Each pole of a three-pole circuit breaker has a moving contact carrier, a channel 28 mm wide outside with 2 mm cheeks, and three cross pins in 6 mm holes through both cheeks. One pin design must serve all three places: as pivot for three copper contact arms, each 7.8 mm wide, as joint for a 10 mm wide insulating drive link in the middle, and as stop for the arms' tails. The link loads its pin with about 240 N in service and 1,040 N if its pole jams while the breaker closes. Walls of the arc chute stand 17.7 mm to either side of the carrier's middle, the parts swing through small angles with a blow at each operation, and a pin must come out again for repair. That makes 36,000 pins a year.

The strength is worked out for the jammed link. Its 1,040 N spreads over 10 mm in the middle of a 26 mm span between the cheeks' centres, so the pin sees 520 × (13 − 2.5) = 5,460 N mm. At 5.95 mm diameter that is 264 MPa in bending. C45, hardened to 42 HRC, carries this well and resists wear from the swinging arms; the shank is ground and blackened.

The shank runs with 0.05 mm of play in the 6 mm holes. A 9 mm head, 1.5 mm thick, stops one end. A 5 mm groove takes a retaining clip at the other, so the pin can be drawn out for repair. Head and groove stand 28.2 mm apart, which leaves 0.2 mm of end play over the carrier.

The longer end reaches 16.2 mm from the carrier's middle and clears the chute wall by 1.5 mm. At 36,000 a year the head is upset from wire, which saves turning every pin down from 9 mm bar.

The model, in build123d:

```python
"""Carrier pin."""

from functools import cache
from build123d import *

RUN = 0.05
SIDE_PLAY = 0.2
PIN_D = 6
CARRIER_W = 28


def outline(*corners):
    """A face through corners (u, v), or (u, v, radius) where they are rounded."""
    points = [c[:2] for c in corners]
    area = sum(a[0] * b[1] - a[1] * b[0] for a, b in zip(points, points[1:] + points[:1]))
    with BuildSketch() as face:
        Polygon(*(points if area > 0 else points[::-1]), align=None)
        for u, v, radius in (c for c in corners if len(c) == 3):
            fillet(face.vertices().sort_by_distance((u, v, 0))[0], radius)
    return face.sketch


def turned(start, *steps, bore=0, lead_in=0.3):
    """The half section, about Z, of steps (diameter, length) that rise from start."""
    points, z = [], start
    for diameter, length in steps:
        points += [(diameter / 2, z), (diameter / 2, z + length)]
        z += length
    first, last = points[0][0], points[-1][0]
    points = [(first - lead_in, start), (first, start + lead_in), *points[1:-1], (last, z - lead_in), (last - lead_in, z)]
    return Plane.XZ * outline((bore / 2, start), *points, (bore / 2, z))


E_CLIP = {3.2: (7, 0.6), 5: (11, 0.7), 7: (14, 0.9)}  # outside, thickness


def headed_pin(grip, diameter=PIN_D, groove=5):
    """The head bears on z = 0; the groove for the clip begins one grip below it."""
    width = E_CLIP[groove][1] + RUN
    with BuildPart() as pin:
        revolve(turned(-grip - 2, (diameter - RUN, 2 - width), (groove, width), (diameter - RUN, grip), (1.5 * diameter, 1.5)), Axis.Z)
    return pin.part


CARRIER_GRIP = CARRIER_W + SIDE_PLAY


@cache
def make_carrier_pin():
    return headed_pin(CARRIER_GRIP)


result = make_carrier_pin()
```
